Carries gears, motor and control board in a valve actuator. Datum: output axis; z = 0 on the case bosses below.
- Bosses, M3: (-4, 23), (60, 18.5), (16.5, -16.5).
- Output bush: 17.95 across, up to z = 4.4.
- Motor below, axis (51.8, -1.5): 12 mm pilot, two M3 at x ± 11.
- Gear axles, 4 mm: (22.5, -5.2), (20.8, 14.2), (40.3, 14.2); gears rest at z = 4, 7 and 10. Up to 100 N of tooth force.
- Top plate at z = 19.6, holding the axles' upper ends; M3 at (-4, 23), (60, 18.5), (-15.5, -17).
- Upright board at y = -24; M3 at x = -8.5 and 36, z = 8.
- Supply leads, 4 mm bundle, rise near (62, -13) and run along the board. Motor lead, 3 mm, lies below. Both must stay out of the gears.
- 2,000 a year.

Pillars, gear seats, board lugs and a wall on one deck would mean milling away most of a block, so the frame is pressure die cast in A380 with draft. The underside is faced, and every seat and hole of the gear train is then cut in one set-up. That holds the centre distances.

- **Deck:** 3.5 mm thick, with an 18 mm hole that centres it on the output bush.
- **Axles:** pressed into 3.98 mm holes through bosses that also seat the gears, so the grip is 4, 7 and 10 mm long.
- **Pillars:** two are drilled through, so that one long screw each clamps top plate, frame and case. The third is tapped.
- **Leads:** a wall 2.6 mm thick at its foot and 15.6 mm high stands between gears and supply leads. The deck is cut back in front of it to let them rise. A 3.4 mm hole in the wall and two in the deck take cable ties.

CAD program (build123d, mm):

```python
"""Gear frame. Here z = 0 is the underside of the case: the brief's z = 0 is at BASE_H, 19 higher."""

from math import cos, radians, sin, tan
from build123d import *

M3_DRILL = 2.5
M3_CLEAR = 3.4
POSE = -11  # angle of one tooth of the output gear; the axes do not depend on it
BASE_H = 19
CORE_DRAFT = 2.5
STOCK = 0.5
BOSS_D = 7.5
BOSS_TAP = 9
MODULE = 0.6
PINION_Z = 17
WHEEL_Z = 48
OUTPUT_Z = 60
GEAR_STEP = 3
MESH_ANGLES = [-13, 95, 0, -54]  # from each axis to the next, output first
PRESS_HOLE = 3.98
FRAME_T = 3.5
SEAT_Z = 23
TOP_Z = 38.6
THROUGH, FRONT_FOOT, FRONT_PILLAR = [(-4, 23), (60, 18.5)], (16.5, -16.5), (-15.5, -17)  # two screws pass through to the base
FEET, PILLARS = [*THROUGH, FRONT_FOOT], [*THROUGH, FRONT_PILLAR]
GUARD_Y, GUARD_END, GUARD_T, BAY_Y = -9.1, 64, 2.6, -11  # wall between the gears and the leads, and the back of the wiring bay before it
GUARD = [(38.3, -14.4), (38.3, GUARD_Y), (GUARD_END, GUARD_Y)]
FRAME_OUTLINE, FRAME_R = [(-21, -19), (-17.5, -22.5), (42, -22.5), (42, BAY_Y), (67.5, BAY_Y), (67.5, 20), (63, 25), (4, 29), (-8, 29), (-21, -5)], 2.5
MOTOR_PILOT = 12
MOTOR_PCD = 22
BUSH_D = 18
BOARD_Y = -24
BOARD_SCREWS, BOARD_SCREW_Z, BOARD_LUG = [-8.5, 36], 27, (8, 5, 12)
TIE_HOLE, TIE_SPAN = 3.4, 6.5  # for nylon ties 2.5 wide
DECK_TIE, GUARD_TIE = (33, -10.5), (60, 27)  # x, y of the bridge in the frame's deck; x, z of the hole in its guard
DECK_TIE_HOLES = [(DECK_TIE[0], DECK_TIE[1] + s * TIE_SPAN / 2) for s in (-1, 1)]


def polar(r, angle, about=(0, 0)):
    return about[0] + r * cos(radians(angle)), about[1] + r * sin(radians(angle))


def slope(length, angle):
    return length * tan(radians(angle))


def gear_train():
    """Axis and angle of output gear, three compound gears and motor pinion, so that all teeth mesh."""
    train = [((0, 0), POSE)]
    for way, teeth in zip(MESH_ANGLES, (OUTPUT_Z, WHEEL_Z, WHEEL_Z, WHEEL_Z)):
        axis, angle = train[-1]
        train.append((polar(MODULE * (teeth + PINION_Z) / 2, way, axis), way + 180 + (180 - (angle - way) * teeth) / PINION_Z))
    return train


*GEARS, (MOTOR_AXIS, MOTOR_ANGLE) = gear_train()[1:]
AXLES = [axis for axis, _ in GEARS]
SEATS = [SEAT_Z + k * GEAR_STEP for k in range(3)]
MOTOR_SCREWS = [polar(MOTOR_PCD / 2, a) for a in (0, 180)]
MOTOR_HOLES = [(MOTOR_AXIS[0] + x, MOTOR_AXIS[1] + y) for x, y in MOTOR_SCREWS]


def turned(*points, axis=Axis.Z):
    """A round piece from its half section, given as (radius, place along the axis)."""
    with BuildPart() as part:
        with BuildSketch(Plane.XZ):
            Polygon(*(points if axis == Axis.Z else [p[::-1] for p in points]), align=None)
        revolve(axis=axis)
    return part.part


def rounded(points, radius):
    with BuildSketch() as sketch:
        Polygon(*points, align=None)
        fillet(sketch.vertices(), radius)
    return sketch.sketch


def holes(plane, places, d, depth, point=False):
    """Holes into a face of the piece that is being built; with a point, they end as a drill leaves them."""
    tip = slope(d / 2, 31) if point else 0
    hole = turned((0, 0), (d / 2, 0), (d / 2, -depth), (0, -depth - tip))
    add([plane.location * Pos(*place) * hole for place in places], mode=Mode.SUBTRACT)


def core_pin(place, low, high, d_low, d_high):
    return Pos(*place) * turned((0, low), (d_low / 2, low), (d_high / 2, high), (0, high))


def boss(place, d, floor, high):
    """A cast boss, d across at its top, with draft and a fillet at its foot."""
    foot = d / 2 + slope(high - floor, CORE_DRAFT)
    with BuildPart() as part:
        with BuildSketch(Plane.XZ) as section:
            Polygon((0, floor - 1), (foot + 0.8, floor - 1), (foot + 0.8, floor), (foot, floor), (d / 2, high), (0, high), align=None)
            fillet(section.vertices().sort_by_distance((foot, floor))[0], 0.8)
        revolve(axis=Axis.Z)
    return Pos(*place) * part.part


def frame_cores():
    return [core_pin(place, BASE_H - STOCK, BASE_H + FRAME_T, d - 0.8, d - 1.2) for place, d in (((0, 0), BUSH_D), (MOTOR_AXIS, MOTOR_PILOT))]


def frame_casting():
    low, deck = BASE_H - STOCK, BASE_H + FRAME_T
    width, depth, height = BOARD_LUG
    with BuildPart() as casting:
        with BuildSketch(Plane.XY.offset(low)):
            add(rounded(FRAME_OUTLINE, FRAME_R))
        extrude(amount=deck - low, taper=3)
        with BuildSketch(Plane.XY.offset(low)):
            with Locations(*[(x, BOARD_Y + depth / 2 - 0.4) for x in BOARD_SCREWS]):
                RectangleRounded(width + 1, depth + 0.8, 1.2)
        extrude(amount=height + STOCK, taper=2)
        with BuildSketch(Plane.XY.offset(deck)):
            with BuildLine() as guard:
                FilletPolyline(*GUARD, radius=3)
            SlotArc(guard.wire(), GUARD_T)
        extrude(amount=TOP_Z - deck - 0.5, taper=2)
        add([boss(place, BOSS_D - 0.5, deck, TOP_Z + STOCK) for place in PILLARS])
        add([boss(axis, BOSS_D + 0.5, deck, z + STOCK) for axis, z in zip(AXLES, SEATS)])
        add(frame_cores(), mode=Mode.SUBTRACT)
    return casting.part


with BuildPart() as frame:
    add(frame_casting())
    top = Plane.XY.offset(TOP_Z)
    for face in (top, Plane.XY.offset(BASE_H).reverse(), Plane.XZ.offset(-BOARD_Y)):
        split(bisect_by=face, keep=Keep.BOTTOM)
    for axis, z in zip(AXLES, SEATS):
        holes(Plane.XY.offset(z + 1), [axis], BOSS_D + 2, 1)
    for places, d in (([(0, 0)], BUSH_D), ([MOTOR_AXIS], MOTOR_PILOT), (AXLES, PRESS_HOLE), (FEET + MOTOR_HOLES, M3_CLEAR), (DECK_TIE_HOLES, TIE_HOLE)):
        holes(top, places, d, TOP_Z)
    holes(top, [FRONT_PILLAR], 3, BOSS_TAP)
    holes(top, [FRONT_PILLAR], M3_DRILL, BOSS_TAP + 1.5, point=True)
    holes(Plane.XZ.offset(-BOARD_Y), [(x, BOARD_SCREW_Z) for x in BOARD_SCREWS], 3, BOARD_LUG[1] + 1)
    holes(Plane.XZ.offset(-BAY_Y), [GUARD_TIE], TIE_HOLE, 2 * GUARD_T)

result = frame.part
```
